- Each drone motor stands on a metal seat plate in a moulded plastic pod, held by four M4 screws from below. This part lines one screw's way through the pod, so that the plastic never carries the screw's tension.
- Datum: the pod's underside, z = 0.
- Seat plate: its lower face is at z = 26.
- Pod column: ends at z = 25.7. Its bore narrows from 7.8 mm at the top to 7.3 mm at the bottom, and the part is bonded in it.
- The screw's head bears from below.
- Load: 95 N of thrust pulls the seat upward on four such points.
- Warm air from the motor, and vibration.
- Below the pod, nothing may stand out more than 5 mm, head included.
- Needed: 640 a year.

Plastic under a tight screw creeps, and the joint works loose. An aluminium sleeve that stands 0.3 mm proud of its column touches the seat first, so the screw clamps metal only.

It is turned, drilled and parted from bar in one chucking. The 7 mm outside leaves at least 0.15 mm for glue at the narrow end of the bore. The 4.5 mm hole clears an M4 screw. The barrel is 26 mm long, and its top edge is broken by 0.3 mm to enter easily.

Glue alone shouldn't hold the motor down. So a flange, 11 mm across and 1 mm thick, sits under the pod's floor and passes the thrust into it: 95 / 4 = 24 N on 53 mm², about 0.45 MPa. Flange and button head together stay well within the 5 mm.

CAD program (build123d, mm):

```python
"""Seat sleeve. Bonded in a column of the pod, and a little longer: the seat's screw clamps metal only, and the flange takes the thrust."""

from build123d import *

EDGE_BREAK = 0.3
CLEAR = {2.5: 2.9, 3: 3.4, 4: 4.5, 5: 5.5, 6: 6.6}
POD_H = 80
SEAT_Z = -54
SLEEVE_D = 7
SLEEVE_FLANGE_D = 11
SLEEVE_FLANGE_T = 1
UP = (Align.CENTER, Align.CENTER, Align.MIN)
DOWN = (Align.CENTER, Align.CENTER, Align.MAX)
SLEEVE_L = POD_H + SEAT_Z

with BuildPart() as sleeve:
    Cylinder(SLEEVE_D / 2, SLEEVE_L, align=UP)
    chamfer(sleeve.edges().sort_by(Axis.Z)[-1], EDGE_BREAK)
    Cylinder(SLEEVE_FLANGE_D / 2, SLEEVE_FLANGE_T, align=DOWN)
    Hole(CLEAR[4] / 2)

result = sleeve.part
```
